Enclosure for a 220 V servo drive in a cabinet; 310 V inside, cooled by rising air, with a fan in the fins outside. Datum: front right lower corner; x left, y back, z up.

- Heat sink, the chassis: inner face x = 55.5, y 33 to 156, z 2.7 to 175.3, fins showing on the left. Its back wall, x 3 to 55.5, y 148 to 152, closes the case's open back. M3 threads in both ends at (58, 50) and (58, 124.5).
- Boards fill x 7 to 55, y 7 to 147, z 6 to 172.
- D-sub sockets at x = 23.2, z = 80.2 and 28.4, posts 47.04 and 33.32 apart, flanges at y = 5.6.
- Display board, carried here: front y = 8.4, centre (34.5, 154.3), holes 53 x 26. Digits 37.4 x 14 at z = 157.2; four keys at z = 143.6, 10.2 apart.
- Terminals x 43.5 to 61, y 7.5 to 27, z 32 to 100, wired from front and left, under a latched cover hinged at (46.9, 1.2), z 30 to 110.
- Fixing bracket 43.5 wide at x = 29.5, behind y = 152.
- Stuck on: keypad overlay 60 x 33.6, centre (34.5, 154.3), with a filter behind its window; label 80 x 57 on the right side, centre y = 68, z = 89; rating label 30 x 40 on the same side, centre y = 125.5, z = 79.

20,000 a year.

The case insulates, vents and carries the display, so it is one moulding in flame-retardant PC-ABS. It slides on from the front over the finished chassis.

It measures 69 × 157.5 × 178 mm: 155 deep at the corners, with a front bowed out by 2.5. A long core forms the inside and needs draft: the side walls are 2.9 mm at the front and thin to about 1.5 at the open back. The left side is cut away where the fins show.

Slots 3 mm wide at 6.2 pitch let air in below and out above; three slides form them with the side vents. The rating label covers 40 of the 64 mm of the four long side vents; its print must go on the large label instead. Two countersunk screws at top and two below reach the heat sink's threads. Notches at the back pass the bracket.

Four bosses hold the display board behind a recessed panel with a window and four key holes. The sockets sit in pockets, and a third port is a knock-out on four thin bridges. Walls part the terminal well from the boards as far back as y = 11, and the terminal strip fills its back, but not all of it: above the strip an opening 10 mm high would let a tool or a stray strand reach the live power board, whose face at x = 43.5 lies bare there from y = 13 on. Two 2.5 mm walls shut this off, from z = 100.5 up to the well's roof: one in front of the board, y = 8.5 to 11, from x = 43.2 to 61.5, and one from its left end back to y = 29, x = 59 to 61.5, thinning to 2.2 mm for draft. They clear the strip by 0.5 mm. The first keeps a slot 3 mm wide and 1.5 high under the roof, behind the upper hinge pin, through which the core forms the back of that pin; the front of the mould forms the rest of the corner before this wall, so the draft opens forward there. Gaps of 2 mm below the strip, 2 mm between the well's right wall and the power board, beside the strip's narrower front, and 4 mm between the left cheek and the heat sink stay open: as at the vents, a finger can't pass, but a thin wire can, and through the 4 mm gap a slim screwdriver can reach the live board too. The model doesn't show the move of the rating label's print to the large label, as it holds no labels. The well has two 2.6 mm hinge pins, stops, and latch grooves with lead-in channels. A fourth slide, from the left, forms the grooves and the room behind the stops.

CAD program (CadQuery, mm):

```python
"""Case. The origin is the brief's datum, but x runs to the right: the brief's x = 55.5 is -55.5 here."""

import math
import cadquery as cq

CLEARANCE = {3: 3.4, 4: 4.5, 5: 5.5}
CASE_W, CASE_D, CASE_H, CASE_BOW, CASE_R = 69, 155, 178, 2.5, 2.5
CASE_WALL, CASE_LEDGE, CASE_DRAFT = 2.9, 2.6, 0.5
CASE_MID = -CASE_W / 2
CHEEK_Y, STEP_X, STEP_Y, EDGE_X, LEDGE_X = 29, -63.5, 52, -61.5, -53
VENT_PITCH, VENT_W = 6.2, 3
TOP_VENT_Y, TOP_VENTS, TOP_VENT_X, TOP_VENT_L = 24.6, 19, (-35.6, -17.6), 16
SIDE_VENT_Y, SIDE_VENTS, SIDE_VENT_Z, SIDE_VENT_L, LONG_VENT_L = 21.2, 20, (34.8, 143.2), 33.5, 64
CASE_SCREWS, SPARE_HOLE = [(-58, 50), (-58, 124.5)], (-55.5, 140)
LABEL_Y = 68
LABEL_SIZE = (80, 57)
LABEL_SINK = 0.4
PANEL_Y = 0.8
PANEL_BACK = 3.1
PANEL_Z = 154.3
OVERLAY_SIZE = (60, 33.6)
DIGIT_Z = 157.2
WINDOW_SIZE = (38.2, 14.7)
KEY_ROW_Z = 143.6
KEY_PITCH = 10.2
KEY_HOLE_D = 6
RELIEF_Z = 152.7
RELIEF_SIZE = (43, 26.8)
RELIEF_SINK = 0.3
KEY_XS = [(k - 1.5) * KEY_PITCH for k in range(4)]
PORT_X, PORT_W, PORT_FLOOR, PORT_BACK = -23.2, 19.4, 4.5, 6.5
PORTS = [(120, 19.2), (80.2, 56.8), (28.4, 43.2)]  # middle and height of the knock-out, control and encoder ports
DSUB_POSTS = {25: 47.04, 15: 33.32}
WELL_X, WELL_Z, WELL_H, WELL_WALL, WELL_DEPTH = -43.2, 70, 80, 2.5, 11
SHIELD_Z, PIN_SLOT_W, PIN_SLOT_H = 100.5, 3, 1.5  # foot of the walls above the terminal strip; the core's way to the upper hinge pin
HINGE_X = -46.9
HINGE_Y = 1.2
HINGE_D = 2.6
HINGE_L = 1.1
LID_BACK = 2
LATCH_X = -66.7
LATCH_W = 3
LATCH_Y = 13
LATCH_BARB = 1.2
LATCH_NOSE = 3.7
CHANNEL_FLAT_Y, CHANNEL_END_Y = 2, 10  # lead-in of the latches
SINK_FACE_X = -55.5
BRACKET_X = -29.5
NOTCH_Y, NOTCH_W = 151.6, 46
PILLAR_L = 12
POWER_X = SINK_FACE_X + PILLAR_L
DISPLAY_Y = 8.4
DISPLAY_HOLES = [(i * 26.5, j * 13) for i in (1, -1) for j in (1, -1)]


def tan(degrees):
    return math.tan(math.radians(degrees))


def rounded(width, height, radius):
    """A sketch of a rectangle with rounded corners."""
    return cq.Sketch().rect(width, height).vertices().fillet(radius)


def span(xs, ys, zs):
    """The block between two values on each axis."""
    block = cq.Workplane().box(abs(xs[1] - xs[0]), abs(ys[1] - ys[0]), abs(zs[1] - zs[0]), centered=False)
    return block.translate((min(xs), min(ys), min(zs)))


def front(y):
    """A drive plane that looks forward, with x and z as its coordinates."""
    return cq.Workplane("XZ", origin=(0, y, 0))


def side(x):
    """A drive plane that looks right, with y and z as its coordinates."""
    return cq.Workplane("YZ", origin=(x, 0, 0))


def bow(x):
    """The y of the bowed front at x."""
    radius = (CASE_W**2 / 4 + CASE_BOW**2) / (2 * CASE_BOW)
    return radius - CASE_BOW - math.sqrt(radius**2 - (x - CASE_MID) ** 2)


def bowed_plan(left, right, behind, back):
    """A plan from the bowed front, set so far behind it, to y = back."""
    start, middle, end = [(x, bow(x) + behind) for x in (left, (left + right) / 2, right)]
    return cq.Workplane().moveTo(*start).threePointArc(middle, end).lineTo(right, back).lineTo(left, back).close()


def case_skin():
    return bowed_plan(-CASE_W, 0, 0, CASE_D).extrude(CASE_H).edges("not(>Y)").fillet(CASE_R)


def case_room():
    """What the core forms: it widens toward the open back."""
    room = (
        front(-1)
        .center(CASE_MID, CASE_H / 2)
        .placeSketch(rounded(CASE_W - 2 * CASE_WALL, CASE_H - 2 * CASE_WALL, 1))
        .extrude(-CASE_D - 2, taper=-CASE_DRAFT)
    )
    return room.intersect(bowed_plan(-CASE_W, 0, 2.5, CASE_D + 1).extrude(CASE_H))


def case_edge():
    """What is cut away on the left, where the heat sink shows."""
    plan = [(-CASE_W - 5, CHEEK_Y), (STEP_X, CHEEK_Y), (STEP_X, STEP_Y), (EDGE_X, STEP_Y + 5), (EDGE_X, CASE_D + 5), (-CASE_W - 5, CASE_D + 5)]
    return cq.Workplane().polyline(plan).close().extrude(CASE_H)


def case_well():
    """The opening for the terminals, through the front and the left cheek."""
    lean = (CHEEK_Y - HINGE_Y) * tan(0.6)
    half = [(-5, WELL_H / 2), (HINGE_Y, WELL_H / 2), (CHEEK_Y, WELL_H / 2 + lean)]
    profile = [(y, WELL_Z + h) for y, h in half] + [(y, WELL_Z - h) for y, h in reversed(half)]
    plan = [(-CASE_W - 1, -5), (WELL_X, -5), (WELL_X, HINGE_Y), (WELL_X + lean, CHEEK_Y), (-CASE_W - 1, CHEEK_Y)]
    well = side(WELL_X + 1).polyline(profile).close().extrude(-CASE_W)
    well = well.intersect(cq.Workplane().polyline(plan).close().extrude(CASE_H))
    well = well.cut(span((-CASE_W - 1, EDGE_X), (CHEEK_Y - WELL_WALL, CHEEK_Y), (0, CASE_H)))  # wall between the terminals and the heat sink

    roof = WELL_Z + WELL_H / 2
    shield = [(EDGE_X, HINGE_Y), (WELL_X + 1, HINGE_Y), (WELL_X + 1, WELL_DEPTH), (EDGE_X + WELL_WALL, WELL_DEPTH), (EDGE_X + WELL_WALL - lean, CHEEK_Y), (EDGE_X, CHEEK_Y)]
    # walls that shut off the power board above the terminal strip
    well = well.cut(cq.Workplane(origin=(0, 0, SHIELD_Z)).polyline(shield).close().extrude(CASE_H - SHIELD_Z))
    # the corner in front of them, which the front of the mould forms
    width, height = WELL_X - EDGE_X + 1, roof - SHIELD_Z + 1
    well = well.union(
        front(HINGE_Y)
        .center(WELL_X - width / 2, roof - height / 2)
        .rect(width, height)
        .extrude(HINGE_Y + WELL_WALL - WELL_DEPTH, taper=0.6)
    )
    # slot through which the core forms the back of the upper hinge pin
    well = well.union(span((HINGE_X - PIN_SLOT_W / 2, HINGE_X + PIN_SLOT_W / 2), (HINGE_Y, WELL_DEPTH + 1), (roof - PIN_SLOT_H, roof)))
    # grooves for the cover's latches
    well = well.union(
        span(
            (-CASE_W - 1, LATCH_X + LATCH_W / 2 + 0.5),
            (LATCH_Y, LATCH_Y + LATCH_NOSE + 0.2),
            [WELL_Z + way * (WELL_H / 2 + LATCH_BARB) for way in (1, -1)],
        )
    )
    channel = [(-5, LATCH_BARB), (CHANNEL_FLAT_Y, LATCH_BARB), (CHANNEL_END_Y, 0)]  # leads each barb in
    profile = [(y, WELL_Z + WELL_H / 2 + h) for y, h in channel] + [(y, WELL_Z - WELL_H / 2 - h) for y, h in reversed(channel)]
    return well.union(
        side(LATCH_X + LATCH_W / 2 + 0.5).polyline(profile).close().extrude(-(CASE_W + LATCH_X + LATCH_W / 2 + 1.5))
    )


def case_front_cuts():
    """Display recess, port pockets and their windows."""
    inner, outer = [rounded(OVERLAY_SIZE[0] + grow, OVERLAY_SIZE[1] + grow, 1.7) for grow in (0.4, 4.2)]
    cuts = (
        front(PANEL_Y)
        .center(CASE_MID, PANEL_Z)
        .placeSketch(inner, outer.moved(cq.Location((0, 0, PANEL_Y + CASE_BOW + 0.5))))
        .loft()
    )
    # room for the filter, and for the overlay to give under a finger
    cuts = cuts.union(
        front(PANEL_Y + RELIEF_SINK).center(CASE_MID, RELIEF_Z).placeSketch(rounded(*RELIEF_SIZE, 1)).extrude(RELIEF_SINK)
    )
    cuts = cuts.union(front(PANEL_BACK).center(CASE_MID, DIGIT_Z).rect(*WINDOW_SIZE).extrude(PANEL_BACK - PANEL_Y))
    cuts = cuts.union(
        front(PANEL_BACK)
        .pushPoints([(CASE_MID + x, KEY_ROW_Z) for x in KEY_XS])
        .circle(KEY_HOLE_D / 2)
        .extrude(PANEL_BACK - PANEL_Y)
    )
    for z, height in PORTS:
        cuts = cuts.union(
            front(-CASE_BOW - 0.5)
            .center(PORT_X, z)
            .placeSketch(rounded(PORT_W, height, 0.6))
            .extrude(-PORT_FLOOR - CASE_BOW - 0.5, taper=1)
        )
    # knock-out on four bridges
    knock_out = cq.Sketch().rect(14.6, 16).rect(12.6, 14, mode="s").rect(20, 1, mode="s").rect(1, 20, mode="s")
    cuts = cuts.union(front(PORT_BACK).center(PORT_X, PORTS[0][0]).placeSketch(knock_out).extrude(PORT_BACK - PORT_FLOOR))
    for (z, _), posts in zip(PORTS[1:], DSUB_POSTS.values()):
        cuts = cuts.union(
            front(PORT_BACK).center(PORT_X, z).placeSketch(rounded(13.4, posts + 6.8, 0.6)).extrude(PORT_BACK - PORT_FLOOR)
        )
    return cuts


def case_top_cuts():
    """Vents, screw holes and the bracket's notch in the top; the bottom has their mirror image."""
    top = cq.Workplane(origin=(0, 0, CASE_H))
    screws = [*CASE_SCREWS, SPARE_HOLE]
    vents = (
        top.pushPoints([(x, TOP_VENT_Y + k * VENT_PITCH) for x in TOP_VENT_X for k in range(TOP_VENTS)])
        .slot2D(TOP_VENT_L, VENT_W)
        .extrude(-CASE_WALL)
    )
    notch = (
        cq.Workplane(origin=(BRACKET_X, NOTCH_Y + 5, CASE_H))
        .placeSketch(rounded(NOTCH_W, 10, 1))
        .extrude(-CASE_WALL)
    )
    holes = cq.Workplane(origin=(0, 0, CASE_H)).pushPoints(screws).circle(CLEARANCE[3] / 2).extrude(-CASE_WALL)
    sinks = cq.Workplane(origin=(0, 0, CASE_H)).pushPoints(screws).circle(3).extrude(-(3 - CLEARANCE[3] / 2), taper=45)
    return vents.union(notch).union(holes).union(sinks)


def case_side_cuts():
    ys = [SIDE_VENT_Y + k * VENT_PITCH for k in range(SIDE_VENTS)]
    vents = side(0).pushPoints([(y, z) for y in ys for z in SIDE_VENT_Z]).slot2D(SIDE_VENT_L, VENT_W, 90).extrude(-CASE_WALL)
    long_vents = side(0).pushPoints([(y, CASE_H / 2) for y in ys[-4:]]).slot2D(LONG_VENT_L, VENT_W, 90).extrude(-CASE_WALL)
    label = (
        side(0)
        .center(LABEL_Y, CASE_H / 2)
        .placeSketch(rounded(LABEL_SIZE[0] + 3, LABEL_SIZE[1] + 3, 2.5))
        .extrude(-LABEL_SINK)
    )
    return vents.union(long_vents).union(label)


def case_inner_walls():
    """What stands in the room behind the front: panel, port housing, walls of the terminal well, bosses, ledges"""
    walls = span((-CASE_W, 0), (-5, PANEL_BACK), (PANEL_Z - 18.4, PANEL_Z + 18.4))
    walls = walls.union(
        front(-1).center(PORT_X, 68.3).placeSketch(rounded(PORT_W + 4, 126.6, 1.5)).extrude(-PORT_BACK - 1, taper=1)
    )
    for left, right, depth in ((-CASE_W, WELL_X + WELL_WALL, WELL_DEPTH), (-CASE_W, POWER_X - 3, CHEEK_Y)):
        walls = walls.union(
            front(-1)
            .center((left + right) / 2, WELL_Z)
            .rect(right - left, WELL_H + 2 * WELL_WALL)
            .extrude(-depth - 1, taper=0.6)
        )
    walls = walls.union(
        front(PANEL_BACK)
        .pushPoints([(CASE_MID + x, PANEL_Z + z) for x, z in DISPLAY_HOLES])
        .circle(2.5)
        .extrude(PANEL_BACK - DISPLAY_Y, taper=1)
    )
    for z in (0, CASE_H - CASE_LEDGE):
        walls = walls.union(span((-CASE_W, LEDGE_X), (CHEEK_Y, CASE_D), (z, z + CASE_LEDGE)))
    return walls


def case_hinge(way):
    """A pin of the terminal cover, and a stop that it shuts on, at the top (1) or the bottom (-1) of the well"""
    wall = WELL_Z + way * WELL_H / 2
    pin = (
        cq.Workplane(origin=(HINGE_X, HINGE_Y, wall - way * (HINGE_L - 1) / 2))
        .cylinder(HINGE_L + 1, HINGE_D / 2)
        .edges("%CIRCLE")
        .chamfer(0.2)
    )
    return pin.union(span((EDGE_X - 3, EDGE_X), (LID_BACK, LID_BACK + 2), (wall + way, wall - way * 3)))


def case_boss_holes():
    return (
        front(DISPLAY_Y)
        .pushPoints([(CASE_MID + x, PANEL_Z + z) for x, z in DISPLAY_HOLES])
        .circle(0.88)
        .extrude(5.7, taper=0.6)
    )


case = case_skin().cut(case_room().cut(case_inner_walls()))
for cut in (case_edge(), case_well(), case_front_cuts(), case_side_cuts(), case_boss_holes()):
    case = case.cut(cut)
top = case_top_cuts()
case = case.cut(top).cut(top.mirror("XY", (0, 0, CASE_H / 2)))
for way in (1, -1):
    case = case.union(case_hinge(way))

result = case
```
